Carry 32 A from a screw terminal to a switch contact at one end of a pole. Datum: centre of the pole, y toward the terminal.

A silver-nickel tip, 5 mm across, is welded on top at y 8. A moving bridge lands on it with 7.5 N. The same piece faces this one from the other side of the pole, and a 3 mm lifter moves between them in guides that reach to y 4.9. The channel narrows with its draft, from 11 mm at its open top to 10.7 mm at this piece. Ribs support the piece from below at y 8 and y 16.2.

The terminal is a steel cage from y 17.5 to 25.5. Its tunnel is 6 mm wide, and leaves 2.5 mm of height for this piece above the wire. The clamping screw stands on it; an M4 at 1.2 N·m. The terminal may warm by 50 K at most. 180,000 a year.

Heat decides the metal and the section. I stamp the piece from 2 mm copper strip, which fits the cage's 2.5 mm with some play. Its tongue is 5.8 mm wide to enter the 6 mm tunnel. That is the narrowest place: 32 A through 11.6 mm² makes 2.8 A/mm².

Ahead of the cage the strip widens to 10 mm, which gives the 5 mm tip a broad seat, spreads its heat and fits the channel with 0.35 mm on each side. The shoulders at y 16.5 stop the cage from sliding toward the contacts.

The piece starts at y 5, so two of them face each other 10 mm apart, and ends flush with the cage at y 25.5. It stays flat, without any bend, so one progressive tool blanks it. All corners have a radius of 1 mm, which spares the punch and leaves no sharp points.

The model, in CadQuery:

```python
"""Fixed contact."""

import cadquery as cq

STRIP_T = 2
STRIP_W = 10
STRIP_Y = 5
TONGUE = 5.8
CAGE_L = 8
CAGE_Y = 21.5


def contact_outline():
    """Corners of the fixed contact"""
    half = [(STRIP_W / 2, STRIP_Y), (STRIP_W / 2, CAGE_Y - CAGE_L / 2 - 1),
            (TONGUE / 2, CAGE_Y - CAGE_L / 2 - 1), (TONGUE / 2, CAGE_Y + CAGE_L / 2)]
    return half + [(-x, y) for x, y in reversed(half)]


result = (
    cq.Workplane("XY")
    .polyline(contact_outline())
    .close()
    .extrude(STRIP_T)
    .edges("|Z")
    .fillet(1)
)
```
